When a linear axis runs away, its carriage meets two elastic buffers, and a plate on each end of the carriage has to take their 14 kN; 400 plates a year, dry hall. From the middle of the carriage's underside, the buffers are 40 in diameter at ±28, centred 1 up. The carriage's end face is aluminium, 25 high, but open up to 11 high between −49 and 49, where a motor sits 2 behind the face; M5 threads lie at ±47, 19 up. Guide blocks protrude below the underside from 53 outward on both sides, and a cover band passes 31 up.

The buffers strike in front of an opening, so the plate must bridge it and hand the force to solid metal at the sides. Taking the sides as the only support, 21 from each buffer's centre, the moment is 7,000 × 21 = 147 N·m. Over the plate's 44 mm height at 8 thick that makes 147,000/469 = 313 MPa. S355 carries it; common aluminium would yield and dent into the motor.

The outline follows the neighbours. Above the underside the plate is 124 wide, so its wings bear on the end face over its full height. Below, an apron 102 wide hangs 19 down between the guide blocks, which brings the edge level with the buffers' lowest point.

Two 5.5 holes take screws that only hold the plate, since the blow presses it home. It is laser-cut, drilled in a jig and blackened.

The model, in CadQuery:

```python
"""Striker plate. Flat as cut, its y the height on the carriage; the wings bear on the deck's end, the apron hangs between the blocks."""

import cadquery as cq

CLEAR = {2: 2.4, 3: 3.4, 4: 4.5, 5: 5.5, 6: 6.6}
RAIL_SEAT = 27
BUFFER_D = 40
BUFFER_Z = 56
STRIKER_T, STRIKER_W, STRIKER_APRON_W, STRIKER_R = 8, 124, 102, 2
STRIKER_SCREW_X = 47
STRIKER_SCREW_Z = 19
BLOCK_H = 28
CARRIAGE_Z = RAIL_SEAT + BLOCK_H
DECK_H = 25
BOTH = (-1, 1)


def pairs(x, ys):
    """Places at both sides of the middle."""
    return [(s * x, y) for s in BOTH for y in ys]


low = BUFFER_Z - BUFFER_D / 2 - CARRIAGE_Z
half = [(STRIKER_APRON_W / 2, low), (STRIKER_APRON_W / 2, 0), (STRIKER_W / 2, 0), (STRIKER_W / 2, DECK_H)]
plate = (
    cq.Workplane("XY")
    .polyline(half + [(-x, y) for x, y in half[::-1]])
    .close()
    .extrude(STRIKER_T)
    .edges("|Z")
    .fillet(STRIKER_R)
    .faces(">Z")
    .workplane(origin=(0, 0, 0))
    .pushPoints(pairs(STRIKER_SCREW_X, [STRIKER_SCREW_Z]))
    .hole(CLEAR[5])
)

result = plate
```
